A live terminal screw on a 480 V breaker needs a hinged lid that keeps fingers off and swings up about 150° for the screwdriver. From the hinge axis, the case's shoulder lies 0.4 mm behind, the 7 mm driver hole is centred 7.3 mm below, and a catch ledge lies 18.9 mm below with its rear edge 4.4 mm behind, reached through a slot that runs from the mid-plane 3.75 mm to one side; on the other side, at the pole's outer edge, a notch 0.9 mm wide and 1.8 mm deep runs from 4.7 to 7.9 mm below. Two tabs 8.7 mm apart reach 3.1 mm below the axis and have pivot recesses 1.4 mm deep, with walls 0.9 mm from the axis; between the tabs the case is cut away to 1.8 mm behind and below the axis; neighbouring lids sit at 17.8 mm pitch, a pull of about 6 N should open each, and 600,000 are needed a year.

The lid must cover the screw, turn between two tabs and snap shut. It is moulded in unfilled PA6, because the catch has to bend. On its arc the barb overlaps the ledge by about 0.7 mm and sits 5 mm from the root, which is 0.9 mm thick. The strain is 1.5 x 0.9 x 0.7/5² = 3.8 %, too much for repeated use in a glass-filled grade.

The barb's back slopes, so a pull releases it; the 6 N is an estimate to be tested. The plate is 1.6 mm thick and 17.6 mm wide, which leaves 0.2 mm between neighbours. It narrows to 8.5 mm between the tabs and widens again 3.3 mm below the axis, just clear of their ends.

Stubs of 1.7 mm diameter, 1.3 mm long, form the pivots on a round knuckle. A 0.4 mm foot near the catch fills the gap to the shoulder, so a press on the closed lid is supported there. A small lug enters the side notch.

The part in build123d (millimetres):

```python
"""Flap. About its hinge, X to the front and Y up. SHOULDER, CLIP and HINGE are places in the case, measured from the middle of its rail."""

from build123d import *

PITCH = 17.8
PLAY = 0.1
SIDE = PITCH / 2
SHOULDER = 43
TAB_GAP = 4.35
CLIP = (41.3, 36.5, 39, 0.9)  # the flap's side lug: rear edge, from, to, width of its notch
HINGE = Vector(43.4, 43.8)
FLAP_T = 1.6
STUB_R = 0.85
FLAP_TIP, FLAP_TONGUE = -18.8, 3.65
SNAP_L = 4.4
SNAP_T = 0.9
SNAP_W = 3.4
SNAP_BARB = 0.7
SNAP_BACK = 0.6


def field(x0, x1, y0, y1, radius=0, mode=Mode.ADD):
    """Sketches a rectangle by its edges."""
    outline([(x0, y0, radius), (x1, y0, radius), (x1, y1, radius), (x0, y1, radius)], mode)


def outline(corners, mode=Mode.ADD):
    """Sketches a polygon; a third number rounds that corner."""
    face = Face(Wire.make_polygon([corner[:2] for corner in map(tuple, corners)]))
    for x, y, *radius in corners:
        if any(radius):
            face = face.fillet_2d(radius[0], [face.vertices().sort_by_distance((x, y))[0]])
    add(face if face.normal_at().Z > 0 else -face, mode=mode)


def block(x0, x1, y0, y1, z0, z1, mode=Mode.ADD):
    low = Vector(min(x0, x1), min(y0, y1), min(z0, z1))
    add(Solid.make_box(abs(x1 - x0), abs(y1 - y0), abs(z1 - z0), Plane(low)), mode=mode)


neck, plate, tip, seat = -3.3, -14.8, FLAP_TIP, SHOULDER - HINGE.X
with BuildPart() as flap:
    with BuildSketch(Plane.YZ):
        field(neck, 0, PLAY - TAB_GAP, TAB_GAP - PLAY)
        field(plate, neck, PLAY - SIDE, SIDE - PLAY, 0.4)
        field(tip, plate + 1, -FLAP_TONGUE, FLAP_TONGUE)
    extrude(amount=FLAP_T)
    fillet(flap.edges().group_by(Axis.X)[-1].filter_by(lambda e: e.center().Y < neck - 0.01), 0.3)
    Cylinder(FLAP_T, 2 * (TAB_GAP - PLAY))
    Cylinder(STUB_R, 2 * (TAB_GAP + 1.2))
    block(seat, 0, tip + 1.5, tip + 3, -FLAP_TONGUE, FLAP_TONGUE)  # foot
    block(CLIP[0] - HINGE.X, 0, CLIP[1] - HINGE.Y, CLIP[2] - HINGE.Y, PLAY - SIDE, CLIP[3] - PLAY - SIDE)  # side lug
    with BuildSketch(Plane((0, tip, FLAP_TONGUE))):  # catch; its sloping back lets go at about 6 N
        outline([(0, 0), (-SNAP_L, 0), (-SNAP_L - SNAP_BACK, -SNAP_BARB), (-SNAP_L - 1.6, -0.1), (-SNAP_L - 1.6, 0.3), (-SNAP_L, 0.55), (0, SNAP_T)])
    extrude(amount=-SNAP_W)

result = flap.part
```
